- Middle housing of a 1 kW servo motor. It holds the wound stator core, carries its heat to the air and joins the front flange to the rear bracket.
- Datum: motor axis and front joint face. The rear joint face lies at 57 mm.
- Core: steel, 122 mm across, from 10 to 60 mm. Its rim has two radial slots 4.2 mm wide at 135 and 315 degrees, with their round ends centred on 58.6 mm radius, for clocking.
- Both neighbours have a recess of 124.3 mm bore, 3.7 mm deep, with an O-ring of 1 mm cord at its mouth.
- Four M5 tie bolts pass at (33, -59) mm and each quarter turn from there.
- M8 mounting bolts with 16 mm washers need free corners on a 145 mm circle.
- Outside: at most 135 mm square.
- Load: 23 N m from the core, at up to 100 °C. Coolant spray outside.
- 20,000 a year.

The core needs a grip that survives heat, and the outside needs surface. The section is the same all along, so the frame is extruded in 6063-T6, sawn, and turned at both ends.

The seat is bored to 121.82 mm, 0.18 mm under the core. The frame is heated to 220 °C and the core drops in. At 100 °C some 0.07 mm of grip remains, worth about 400 N m against the 23 N m needed. The 120 mm extruded bore leaves a 0.9 mm ledge that stops the core at 10 mm, with a relief for the first sheet's edge. Two bosses hold 4 mm dowels for the core's slots.

Spigots of 124.24 mm, 3.5 mm high, centre both neighbours. The shrunk-in core swells the rear one by some 0.15 mm, more than its 0.06 mm of play, so both are left with stock and take their last cut after the fit, on a mandrel in the core's bore. The rear one is only 1.2 mm thick, but the core backs most of it. Grooves up to 4 mm deep add cooling surface and leave at least 2.7 mm of wall round the core. The hollow corners clear the M8 washers.

CAD program (CadQuery, mm):

```python
"""Frame."""

import math
import cadquery as cq

SHAFT_OUT = 58
FLANGE_H = 17
FRAME_H = 57
Z_FRAME = SHAFT_OUT + FLANGE_H
SLIP = 0.06  # play of a spigot, off its diameter
CLEAR = {2.5: 2.9, 3: 3.4, 4: 4.5, 5: 5.5}
BODY = 130
SIDE_FLAT = 40  # the left and right sides fall away beyond this flat
SIDE_FALL = 1.5
HOLLOW_AT = 42  # walls of the four corner hollows, from the axis
HOLLOW_R = 12  # leaves room for an ISO 7089 M8 washer on each mounting hole
HORN_R = 1.5
TIE_AT = (33, -59)  # one of four bolts, each a quarter turn from the last
TIE_D = 5
JOINT = (124.3, 3.5, 1)  # spigot diameter, its height and the O-ring's cord
FRAME_BORE = 120  # as extruded
FRONT_GROOVES = [(9.7, 2, 0.8), (14.8, 3.6, 2.4), (21, 3.6, 3.8), (27.3, 3.6, 3.8)]  # place, width, depth
SIDE_GROOVE = (25.3, 8, 4)
STATOR_TIGHT = 0.18
DOWEL_D = 4
DOWEL_R = 58.6
DOWEL_TURN = 135
DOWEL_BOSS_D = 7.2
Z_CORE = 85
STATOR_D = 122
RELIEF_W, RELIEF_IN = 1.5, 0.3


def turned(point, degrees):
    x, y = point
    c, s = math.cos(math.radians(degrees)), math.sin(math.radians(degrees))
    return x * c - y * s, x * s + y * c


def around(point, count, start=0):
    return [turned(point, start + 360 * k / count) for k in range(count)]


def ring(*corners):
    """A solid turned about z, through (radius, height) corners."""
    return cq.Workplane("XZ").polyline(corners).close().revolve(360, (0, 0, 0), (0, 1, 0))


def bore(path):
    return ring(*path, (0, path[-1][1]), (0, path[0][1]))


def beyond(path, height):
    """What lies between a turned face and that height."""
    return ring(*path, (path[-1][0], height), (path[0][0], height))


def body_corners():
    """The square body with its four hollow corners."""
    out, corners = BODY / 2, []
    for quarter in range(4):
        fall = SIDE_FALL * (quarter % 2)
        side = [(-HOLLOW_AT, -HOLLOW_AT), (-HOLLOW_AT, fall - out)]
        side += [(-SIDE_FLAT / 2, -out), (SIDE_FLAT / 2, -out)] if fall else []
        side += [(HOLLOW_AT, fall - out)]
        corners += [turned(corner, 90 * quarter) for corner in side]
    return corners


def spigot_path(joint, root, way, inner_d, outer_d):
    d, height, _ = joint
    r = (d - SLIP) / 2
    steps = [(inner_d / 2, height), (r - 0.4, height), (r, height - 0.4), (r, 0), (outer_d / 2, 0)]
    return [(r, root + way * z) for r, z in steps]


def seat_path(d, mouth, floor, stop_d, lead_in):
    """A bore with a lead-in and a shoulder."""
    way = math.copysign(lead_in, floor - mouth)
    return [(d / 2 + lead_in, mouth), (d / 2, mouth + way), (d / 2, floor), (stop_d / 2, floor)]


TIES = around(TIE_AT, 4)
DOWELS = around((DOWEL_R, 0), 2, DOWEL_TURN)
BODY_CORNER_D = 2 * math.hypot(BODY / 2 + 1, HOLLOW_AT + 1)
FRAME_CLEAR_D = 2 * DOWEL_R - DOWEL_BOSS_D - 2
FRAME_SPIGOTS = [spigot_path(JOINT, root, way, FRAME_CLEAR_D, BODY_CORNER_D) for root, way in ((0, -1), (FRAME_H, 1))]
FRAME_SEAT = seat_path(STATOR_D - STATOR_TIGHT, FRAME_H + JOINT[1], Z_CORE - Z_FRAME, FRAME_CLEAR_D, 0.3)


def off_axis(edge):
    return math.hypot(edge.Center().x, edge.Center().y)


def at_boss_root(edge):
    """Whether an upright edge is where a dowel boss meets the bore."""
    at = (edge.Center().x, edge.Center().y)
    near = any(math.dist(at, dowel) < DOWEL_BOSS_D / 2 + 0.01 for dowel in DOWELS)
    return near and abs(off_axis(edge) - FRAME_BORE / 2) < 0.01


def extrusion(length):
    """The extruded profile. The grooves deepen as the bore falls away from the side."""
    base = cq.Workplane("XY", origin=(0, 0, -JOINT[1]))
    on_floor = (True, True, False)
    body = base.polyline(body_corners()).close().extrude(length)
    body = body.edges("|Z").filter(lambda e: off_axis(e) > 75).fillet(HORN_R)
    body = body.edges("|Z").filter(lambda e: off_axis(e) < 60).fillet(HOLLOW_R)

    for at, width, depth in FRONT_GROOVES:
        grooves = base.rarray(2 * at, BODY, 2, 2).box(width, 2 * depth, length, centered=on_floor)
        body = body.cut(grooves.edges("|Z").fillet(0.6))
    at, width, depth = SIDE_GROOVE
    grooves = base.rarray(BODY, 2 * at, 2, 2).box(2 * depth, width, length, centered=on_floor)
    body = body.cut(grooves.edges("|Z").fillet(0.6))

    body = body.cut(base.circle(FRAME_BORE / 2).extrude(length))
    body = body.union(base.pushPoints(DOWELS).circle(DOWEL_BOSS_D / 2).extrude(length))
    return body.edges("|Z").filter(at_boss_root).fillet(1)


frame = extrusion(FRAME_H + 2 * JOINT[1])
for path, past in zip(FRAME_SPIGOTS, (-JOINT[1] - 1, FRAME_H + JOINT[1] + 1)):
    frame = frame.cut(beyond(path, past))
frame = frame.cut(bore(FRAME_SEAT))

# relief for the first lamination's edge
relief = cq.Workplane("XY", origin=(0, 0, Z_CORE - Z_FRAME)).circle(STATOR_D / 2 + RELIEF_IN).extrude(RELIEF_W)
frame = frame.cut(relief)

top = cq.Workplane("XY", origin=(0, 0, FRAME_H + JOINT[1]))
frame = frame.copyWorkplane(top).pushPoints(TIES).hole(CLEAR[TIE_D])
frame = frame.copyWorkplane(top).pushPoints(DOWELS).hole(DOWEL_D)

result = frame
```
